Make the side wall of a wide, shallow drawer that carries 8 kg and is sometimes leant on at the front with 200 N when open. Front and back walls, 16 mm thick with inner faces 382 mm apart, end in tongues 8 mm thick and 7.8 mm long, flush with their inner faces, and finish level with the side's ends; a 6 mm bottom lies 12 mm above the lower edge and reaches in 4.8 mm, and at least 45 mm of depth is wanted above it within 76 mm of total height. On the outer face goes a 400 mm ball-slide member, centred lengthwise 31.9 mm above the lower edge, with 4 × 14 mm screws at the middle and 176 mm either side through its 3 mm web; 3,000 sides are made a year.

Beech holds small screws well and moulds cleanly, so the wall is a 16 × 70 mm beech section with its bottom groove run the full length. The groove is 5 mm deep and 6.2 mm high. Above the bottom, 52 mm of depth remains.

The piece is sawn to 414 mm. Near each end a slot 8.2 mm wide and 8 mm deep takes the neighbouring wall's tongue, leaving 8 mm of side behind it and nearly 8 mm beyond it. The tongue locks the corner against the pull of opening, which glue alone would otherwise take.

Three 2.8 mm pilot holes are drilled 12 mm deep from outside. The screws bite 11 mm, and 4 mm of wood keeps their tips out of the drawer. Both ends are alike, so one piece serves left and right.

The model, in FreeCAD:

```python
"""Drawer side. y = 0 is the inner face and z = 0 is mid-height, 35 mm above the lower edge; a dado near each end takes a cross wall's tongue."""

import FreeCAD as App
import Part
from FreeCAD import Vector

HEIGHT = 457
TOP_T = 32
RAIL_H = 25
EDGE_R = 1.5
OPENING_H = 90
GLUE_FIT = 0.2
WALL_T = 16
WALL_H = 70
BOTTOM_T = 6
BATTEN_T = 12
TONGUE, BOTTOM_IN = 8, 5  # dado-and-rebate corners, bottom in grooves
SLIDE_L = 400
SLIDE_W = 12.7
SLIDE_WEB = 3
SLIDE_FLOAT = 0.4  # half of the 0.8 of extra width that a slide takes up
DRAWER_HOLES = (-176, 0, 176)
PUSH_ROOM = 7
PILOT_D = 2.8
TIP_ROOM = 1
SLIDE_SCREW = 14
TOP_Z = HEIGHT - TOP_T
OPENING_Z = TOP_Z - RAIL_H - OPENING_H / 2  # middle of the drawer opening
RAIL_Z = OPENING_Z - OPENING_H / 2 - RAIL_H
BOX_D = SLIDE_L + 2 * PUSH_ROOM
BOX_Z = RAIL_Z + RAIL_H + SLIDE_W + SLIDE_FLOAT + WALL_H / 2
INSIDE_D = BOX_D - 2 * WALL_T
BOTTOM_Z = BATTEN_T - WALL_H / 2
SLIDE_Z = OPENING_Z - BOX_Z

wall = Part.makeBox(BOX_D, WALL_T, WALL_H, Vector(-BOX_D / 2, 0, -WALL_H / 2))
long_edges = [e for e in wall.Edges if e.BoundBox.XLength > BOX_D / 2]
wall = wall.makeFillet(EDGE_R, long_edges)

groove = Part.makeBox(
    BOX_D, BOTTOM_IN, BOTTOM_T + GLUE_FIT, Vector(-BOX_D / 2, 0, BOTTOM_Z)
)

pilots = [
    Part.makeCylinder(
        PILOT_D / 2,
        SLIDE_SCREW - SLIDE_WEB + TIP_ROOM,
        Vector(x, WALL_T, SLIDE_Z),
        Vector(0, -1, 0),
    )
    for x in DRAWER_HOLES
]

dado_w = TONGUE + GLUE_FIT
dado_x = (INSIDE_D + TONGUE) / 2
dados = [
    Part.makeBox(
        dado_w, 2 * TONGUE, WALL_H, Vector(x - dado_w / 2, -TONGUE, -WALL_H / 2)
    )
    for x in (-dado_x, dado_x)
]

result = wall.cut(groove)
for tool in pilots + dados:
    result = result.cut(tool)

Part.show(result)
```
